- Core of a driven wheel on a small racing robot; a silicone tyre is moulded onto it.
- Datum: the gearmotor's front face, distances outward.
- Shaft: 3 mm diameter, ends at 14.2 mm. A flat from 3.2 to 9.9 mm leaves 2.8 mm across. A 4.5 mm collar ends at 1.5 mm.
- The motor's face has a 7 mm pilot, 1 mm high. The rotating wheel must clear it and the 15 mm face.
- Tyre: 22 mm outside, 43 mm long, at least 2 mm of silicone everywhere under its tread. It must not creep along or round the hub. A 3.6 mm hole runs through it radially, 7.5 mm from the motor's face, for a screw and its key.
- Room: up to 47 mm from the motor's face.
- Speed 3,600 rpm, torque up to 0.035 N·m. The floor pushes up with 0.8 N.
- Mass counts, since the wheel is accelerated hard.
- The wheel comes off with hand tools.
- 10 a year.

Runout matters at 3,600 rpm, so the outside and the 3 mm H7 bore are turned in one chucking, from 6061-T6.

The body is 17 mm across and 44 mm long, which leaves 2.5 mm for silicone. A 13.5 mm hollow, 32 mm deep from the outer end, removes about 4,600 mm³, or 12 g. The wall is 1.75 mm, and 1.25 mm at the grooves.

The inner 12 mm stays solid to hold the shaft. A 6 mm nose, 1.5 mm long, stops on the shaft's collar and keeps the wide face 3 mm from the motor.

An M3 set screw sits 4.5 mm from that face, which puts it within the flat's length. The screw and its 1.5 mm key pass through the tyre's hole. At 1.3 mm from the axis, 0.035 N·m makes 27 N there.

Three grooves, 3 mm wide and 0.5 mm deep, lock the silicone lengthwise; its bond to the metal resists turning. Silicone doesn't bond dependably to bare aluminium, so the outside is degreased and coated with a silicone primer before moulding.

The model, in CadQuery:

```python
"""Hub. z = 0 is its wide inner face, 3 mm from the motor's face; +z points outward, away from the motor."""

import cadquery as cq

HUB_D, HUB_L, HUB_BORE, HUB_CHAMFER = 17, 44, 13.5, 0.3
HUB_BORE_DEPTH = 32
HUB_GROOVES, HUB_GROOVE_W, HUB_GROOVE_DEPTH = (12, 24, 36), 3, 0.5  # they key the silicone
SET_SCREW_D = 3
SET_SCREW_Z = 4.5
HUB_NOSE_D, HUB_NOSE_L = 6, 1.5  # it stops on the shaft's collar
SHAFT_D = 3


def hub_blank():
    """The hub's outside, with the grooves that the tyre is cast into."""
    grooves = (
        cq.Workplane("XZ")
        .pushPoints([(HUB_D / 2, z) for z in HUB_GROOVES])
        .rect(2 * HUB_GROOVE_DEPTH, HUB_GROOVE_W)
        .revolve(360, (0, 0, 0), (0, 1, 0))
    )
    return cq.Workplane("XY").circle(HUB_D / 2).extrude(HUB_L).cut(grooves)


hub = (
    hub_blank()
    .faces("<Z").edges().chamfer(HUB_CHAMFER)
    .faces("<Z").workplane().circle(HUB_NOSE_D / 2).extrude(HUB_NOSE_L)
    .faces(">Z").workplane().hole(HUB_BORE, HUB_BORE_DEPTH)
    .faces("<Z").workplane().hole(SHAFT_D)  # 3 H7, for the gearmotor's shaft
    .faces("<Z or >Z").edges().chamfer(HUB_CHAMFER)
)
set_screw = cq.Workplane("YZ").center(0, SET_SCREW_Z).circle(SET_SCREW_D / 2).extrude(HUB_D)

result = hub.cut(set_screw)
```
